One pivoting body a year is wanted to carry the spray nozzle of a field robot and feed it from a hose at up to 2 bar. It sits between two fork cheeks 56 mm apart inside, held on a common axis through a 4.5 mm hole in each, with the fork's floor 27 mm from that axis; about the axis, and midway between the cheeks, the nozzle must point straight down and the hose fitting square to the fork's floor, 135° from it. Both fittings have R1/8 threads 6 mm long, the nozzle's hexagon is 14 mm across flats, and the body lives in mud and spray liquid.

A body that turns about an axis is best a plain round: 26 mm 6061-T6, turned to 56 mm so that it fits between the cheeks. An M4 thread 12 mm deep in each end takes the pivot screws. Loosened, they let the nozzle be aimed; tightened, they clamp it.

The two ports are milled 135° apart. Each starts from a flat 11 mm from the axis, which gives the drill a square start and lets the fitting's hexagon clear the round. The G1/8 threads run 8 mm deep, more than the fittings' 6 mm, and the 8.8 mm drillings go 2 mm past the axis, so they meet and need no cross hole or plug.

The wall beside a port is thinnest at the flat, 6.9 − 4.9 = 2 mm, so 2 bar stresses it by only 0.2 × 4.9 / 2 = 0.5 MPa. The end threads stop 11 mm short of the ports and can't leak. Anodising guards the metal against the spray liquid.

The part in build123d (millimetres):

```python
"""Nozzle holder. The pivot axis is y, the fork's floor lies at z = -27, and straight down is halfway between +x and +z."""

from build123d import *

SLOPE = 45
SHEET_T = 2
FORK_W = 60
HOLDER_D = 26
HOLDER_L = FORK_W - 2 * SHEET_T
PORT_D = 9.728
PORT_L = 7
PORT_DRILL = 8.8
HOLDER_THREAD, PORT_TURNS = 12, (SLOPE, 180)  # the nozzle points down, the hose fitting to the fork's floor
PORT_FLAT, PORT_FLAT_W = 11, 18  # the ports' faces, from the holder's axis
UP = (Align.CENTER, Align.CENTER, Align.MIN)
PORTS = [Rot(0, turn, 0) * Pos(0, 0, PORT_FLAT) for turn in PORT_TURNS]

with BuildPart() as holder:
    Cylinder(HOLDER_D / 2, HOLDER_L, rotation=(90, 0, 0))
    chamfer(holder.edges().filter_by(GeomType.CIRCLE), 1)
    with Locations(Plane.XZ.offset(HOLDER_L / 2), Plane.ZX.offset(HOLDER_L / 2)):
        Hole(2, HOLDER_THREAD)  # M4
    with Locations(*PORTS):
        Box(HOLDER_D, PORT_FLAT_W, 5, align=UP, mode=Mode.SUBTRACT)
        CounterBoreHole(PORT_DRILL / 2, PORT_D / 2, PORT_L + 1, PORT_FLAT + 2)

result = holder.part
```
